Two swing stops clamp anywhere round a circular T-slot, and this ring is its outer half. It lies on a motor housing, z = 0, where a 42.96 mm boss, 0.6 mm high, centres it. The housing's own lip, 28.2 mm across and 3 mm thick, ends at z = 7. The stops stand on both lips, with tongues 5.7 mm wide on a 17 mm radius. Under the lips slide nuts that reach out to radius 21.3, are 3 mm thick and about 9.5 mm long, and pull with 4.2 kN. Blows of 365 N reach the stops. Three M2.5 x 8 screws enter the housing at radius 23.6. A plastic cap with a 52.6 mm inside slides over the ring; it snaps on by beads 51 mm across at about z = 2, and has a 1.4 mm key at the top. 1,500 a year.

A T-slot cut from solid would need an undercut on both sides. With a separate outer half, each side is plain turning and the nuts drop in before the ring goes on. I turn it from 6061-T6 bar and anodise it.

The 43 mm bore fits the boss. From z = 4 to 7 it narrows to 39.8 mm and forms a 3 mm lip, level with the housing's, which leaves a slot 5.8 mm wide. The nut overlaps each lip by 1.4 mm, and half its pull presses on this one with about 150 MPa on average.

The screw heads sink 3.6 mm into pockets that open to the rim, so the stops can pass over them. These pockets cut the lip's root for about 2.6 mm at each screw; the nut is long enough to bridge that. The outside is 52 mm, with a groove 0.5 mm deep for the cap's beads, a coned edge that leads them on, and a notch for its key.

The model, in build123d:

```python
"""Track ring."""

import math
from build123d import *

EDGE = 0.3  # broken edges and lead-ins
DRUM_D = 56
TRACK_L, RING_D, RING_PILOT, LIP_T = 7, 52, (43, 0.6), 3
STOP_R = 17
STOP_SLOT = 5.8
RING_SCREW = 2.5
RING_SCREW_R = 23.6
RING_SINK = (5, 3.6)
RING_SCREWS = (30, 150, 270)
BEAD_AT = 1.8
BEAD_GROOVE = (51, 2)
CAP_KEY, CAP_KEY_R = 1.4, 25


def broken(rows):
    """An outline with its chamfers cut: rows of (diameter, z)."""
    out = []
    for k, (d, z, *size) in enumerate(rows):
        for near in (rows[k - 1], rows[(k + 1) % len(rows)]) if size else ():
            share = size[0] / math.hypot((near[0] - d) / 2, near[1] - z)
            out.append((d + (near[0] - d) * share, z + (near[1] - z) * share))
        if not size:
            out.append((d, z))
    return out


def section(outside, inside=()):
    """Half section of a turned piece; both outlines run from front to rear."""
    with BuildSketch(Plane.XZ) as half:
        Polygon(*[(d / 2, z) for d, z in broken([*outside, *inside[::-1]])], align=None)
    return half.sketch


def band(inner, outer, z0, z1):
    """Half section of a plain ring or groove."""
    return section([(outer, z0), (outer, z1)], [(inner, z0), (inner, z1)])


def circle_of(radius, angles):
    return [(radius * math.cos(math.radians(a)), radius * math.sin(math.radians(a))) for a in angles]


def facing(spots, z, way):
    """Places on a face that looks to the rear (way 1) or to the front (way -1)."""
    return [Location(Plane((x, y, z), z_dir=(0, 0, way))) for x, y in spots]


RING_OUTSIDE = [(RING_D, 0), (RING_D, TRACK_L - 1.5), (RING_D - 1, TRACK_L)]
RING_INSIDE = [(RING_PILOT[0], 0, 0.2), (RING_PILOT[0], TRACK_L - LIP_T), (2 * STOP_R + STOP_SLOT, TRACK_L - LIP_T, 0.2), (2 * STOP_R + STOP_SLOT, TRACK_L, EDGE)]
RING_NOTCH, RING_NOTCH_DEPTH = CAP_KEY + 0.6, LIP_T + 0.4

with BuildPart() as ring:
    revolve(section(RING_OUTSIDE, RING_INSIDE))
    revolve(band(BEAD_GROOVE[0], DRUM_D, BEAD_AT - BEAD_GROOVE[1] / 2, BEAD_AT + BEAD_GROOVE[1] / 2), mode=Mode.SUBTRACT)
    with Locations(*facing(circle_of(RING_SCREW_R, RING_SCREWS), TRACK_L, 1)):
        Hole((RING_SCREW + 0.2) / 2)
    with BuildSketch(Plane.XY.offset(TRACK_L)):  # pockets for the screw heads, open to the rim
        with PolarLocations(DRUM_D / 2, len(RING_SCREWS), RING_SCREWS[0]):
            SlotCenterToCenter(DRUM_D - 2 * RING_SCREW_R, RING_SINK[0])
    extrude(amount=-RING_SINK[1], mode=Mode.SUBTRACT)
    with BuildSketch(Plane.XY.offset(TRACK_L)):  # clocks the cap
        with Locations((0, DRUM_D / 2)):
            SlotCenterToCenter(DRUM_D - 2 * CAP_KEY_R, RING_NOTCH, rotation=90)
    extrude(amount=-RING_NOTCH_DEPTH, mode=Mode.SUBTRACT)

result = ring.part
```
